Design the outer cover of an electroblotting unit's lift-off lid. Heights are from the base's deck with the lid at its lowest; y runs rearward from the electrodes' centre.

- Under its ceiling, 6.5 mm up, lies an electrode in an acrylic frame: 180.4 x 234.4 x 3 mm, its upper edges chamfered 2 mm, centred at y = 4.5.
- The base is 180.5 x 231.5 mm at the deck, centred at y = 6, and widens downward 2° a side.
- The contacts part after 16 mm of lift. The cover must still overlap the base then, to keep fingers out.
- Hose nipples leave the base's rear; their tops are 32.5 mm down.
- At y = 112.5, posts tapering from 14 to 11 mm pass at x = ±75, and 12 mm bushes at x = 0 and ±30. The bushes need 0.2 mm of sideways play until clamped.
- Hands lift it near the rear, so its front droops; it must not wedge.
- A 2 kg weight may stand on its middle.
- 300 a year, with €10,000 of tooling for the whole product.

A cover of this size at 300 a year suits vacuum forming: the tool is cheap, where an injection mould would take too much of the €10,000. Acrylic sheet cements directly to the acrylic frame inside. The holes are cut afterwards. Forming thins the skirt, though. Over a male tool, which holds the inside to size, the ceiling stays close to the sheet's 2.5 mm, but 40 mm of free sheet round the tool must cover the 40 mm skirt and a 40 mm flange, so the skirt averages about 1.25 mm. That will do, even with the lid off the base and nothing behind its sides. The whole lid weighs about 8 N, so at a friction of 0.3 each hand squeezes with 4 / 0.3 = 13 N. Spread over 80 mm of skirt, 20 mm below the ceiling, this bends 1.25 mm acrylic by about 1 mm and stresses it to 13 MPa; it breaks at about 70 MPa.

The cover measures 190 x 244 x 40 mm, drawn with 2.5 mm walls and 2° of draft, the same slope as the base. Its skirt reaches 31 mm below the deck. It still overlaps the base by 15 mm when the contacts part, and it ends 1.5 mm above the nipples.

Play to the base is about 1.2 mm at the sides and rear but 4.2 mm in front. A lid held near the rear tilts, and the extra room in front is meant to let it rub without wedging.

The ceiling lies on the electrode assembly, which takes the 20 N of the weight. The post holes are 15.5 mm, so even a post's full 14 mm would leave 0.75 mm all round. The bush holes are 12.4 mm, which gives the 0.2 mm of play.

CAD program (build123d, mm):

```python
"""Lid shell. z = 0 is the skirt's lower rim, 31 mm below the base's deck with the lid at its lowest."""

from build123d import *

WALL = 2.5
DRAFT = 2
LID_W, LID_L, LID_H, LID_R, LID_EDGE = 190, 244, 40, 9, 5
LID_Y = 4.5  # more play in front, so that a drooping lid doesn't wedge
ROW_Y, POST_XS, PIN_XS = 112.5, (-75, 75), (-30, 0, 30)
POST_HOLE_D = 15.5
BUSH_D = 12
BUSH_PLAY = 0.2


def drafted(width, length, height, corner, edge, inset=0):
    """A shell's outer body, or with inset = WALL the room inside it."""
    with BuildPart() as body:
        with BuildSketch():
            RectangleRounded(width - 2 * inset, length - 2 * inset, corner - inset)
        extrude(amount=height - inset, taper=DRAFT)
        fillet(body.edges().group_by(Axis.Z)[-1], edge - inset)
    return body.part


def row_holes():
    """The lid's holes for the posts and the bushes."""
    with BuildSketch() as holes:
        for xs, d in ((POST_XS, POST_HOLE_D), (PIN_XS, BUSH_D + 2 * BUSH_PLAY)):
            with Locations([(x, ROW_Y) for x in xs]):
                Circle(d / 2)
    return holes.sketch


with BuildPart() as shell:
    with Locations((0, LID_Y)):
        add(drafted(LID_W, LID_L, LID_H, LID_R, LID_EDGE))
        add(drafted(LID_W, LID_L, LID_H, LID_R, LID_EDGE, WALL), mode=Mode.SUBTRACT)
    with BuildSketch(Plane.XY.offset(LID_H)):
        add(row_holes())
    extrude(amount=-WALL, mode=Mode.SUBTRACT)

result = shell.part
```
